- Covers the gap between a drone's motor pod and its spinning motor, and comes off for service without screws of its own, once the propeller and its four screws are off.
- Datum: the pod's rim, on the motor's axis; heights in mm.
- Pod: 98 mm outside and 95 mm inside at the rim; its draft narrows the inside to 94.8 mm at the groove. A 96.4 mm groove runs round the inside from 9.5 to 12.5 below the rim.
- Motor bell, turning at up to 4,000 rpm: 88 mm across up to 1 above the rim, 76 mm at 6.6, and 38 mm at 9.
- The propeller passes about 16 above the rim near the hub.
- Cooling air has to leave upward round the motor.
- Wind, vibration, rain and sun; no other load.
- The arm joins the pod on the −X side.
- 360 a year.

The cowl has to snap, centre itself and clear a turning bell, all in a thin shell. Printing it in PA12 powder gives flexible barbs and undercuts with no mould to pay for.

A shoulder rises 12 mm from the 98 mm rim to a 74 mm opening, which lets the air out and stays under the propeller. Inside, it clears the bell's edge by about 1.5 mm. A skirt 12.4 mm deep and 1.2 mm thick centres it in the pod.

Four 1.5 mm slits divide the skirt into leaves, and a short barb beside each slit enters the groove. Only the corner of a leaf has to bend, at an estimated 8 N each, so about 30 N presses the cowl home. The barbs lead in at 23° and let go at 45°. An 8 x 1.5 mm notch over the arm takes a blade to pry it off.

The model, in build123d:

```python
"""Cowl. The skirt is slit into four leaves. The corner of each gives way to 8 N, so that 30 N presses the cowl home."""

from build123d import *

POD_RIM = 63
POD_RIM_D = 98
POD_MOUTH = 95
SNAP_Z = 52
SNAP = 0.5
SNAP_GROOVE_W = 3
COWL_H, COWL_HOLE, COWL_WALL = 12, 74, 1.8
COWL_SKIRT, SKIRT_WALL, SKIRT_SLITS, SKIRT_SLIT, BARB_ARC = 12.4, 1.2, range(45, 360, 90), 1.5, 6  # a barb beside each slit snaps into the pod
COWL_NOTCH = (8, 1.5)  # over the arm, to pry the cowl off


def half_section(*points):
    """The face that a round piece is revolved from; points are (radius, height)."""
    return Face(Wire.make_polygon([(r, 0, z) for r, z in points]))


COWL_FIT = POD_MOUTH / 2 - 0.15


def cowl_section():
    """About the pod's rim: the shoulder over the motor's bell, and a skirt that centres it."""
    r, edge = COWL_FIT, COWL_FIT - 0.2  # the skirt follows the pod's draft
    with BuildSketch(Plane.XZ) as section:
        with BuildLine():
            ThreePointArc((POD_RIM_D / 2, 0), (POD_RIM_D / 2 - 3.4, 7.4), (COWL_HOLE / 2, COWL_H))
            Line((COWL_HOLE / 2, COWL_H), (COWL_HOLE / 2, COWL_H - COWL_WALL))
            ThreePointArc((COWL_HOLE / 2, COWL_H - COWL_WALL), (POD_RIM_D / 2 - 5.5, 6.6), (r - COWL_WALL, 0))
            Polyline((r - COWL_WALL, 0), (r - SKIRT_WALL, -1), (edge - SKIRT_WALL, -COWL_SKIRT), (edge - 0.3, -COWL_SKIRT), (edge, 1 - COWL_SKIRT), (r, 0), (POD_RIM_D / 2, 0))
        make_face()
    return section.sketch


def barb_section():
    """It leads in at 23 degrees and lets go at 45."""
    r, crest, top = COWL_FIT, POD_MOUTH / 2 + SNAP, SNAP_Z + SNAP_GROOVE_W / 2 - POD_RIM + 0.1
    shoulder = top - (crest - r)
    return half_section((r - 0.8, top + 0.8), (crest, shoulder), (crest, shoulder - 0.3), (r - 0.2, -COWL_SKIRT), (r - 0.8, -COWL_SKIRT))


with BuildPart() as part:
    revolve(cowl_section(), Axis.Z)
    for angle in SKIRT_SLITS:
        with Locations(Rot(0, 0, angle) * Pos(COWL_FIT, 0)):
            Box(8, SKIRT_SLIT, COWL_SKIRT, align=(Align.CENTER, Align.MAX, Align.MAX), mode=Mode.SUBTRACT)
        revolve(barb_section().rotate(Axis.Z, angle), Axis.Z, BARB_ARC)
    with Locations((0.4 - POD_MOUTH / 2, 0, 0)):
        Box(4, *COWL_NOTCH, align=(Align.MAX, Align.CENTER, Align.MIN), mode=Mode.SUBTRACT)

result = part.part
```
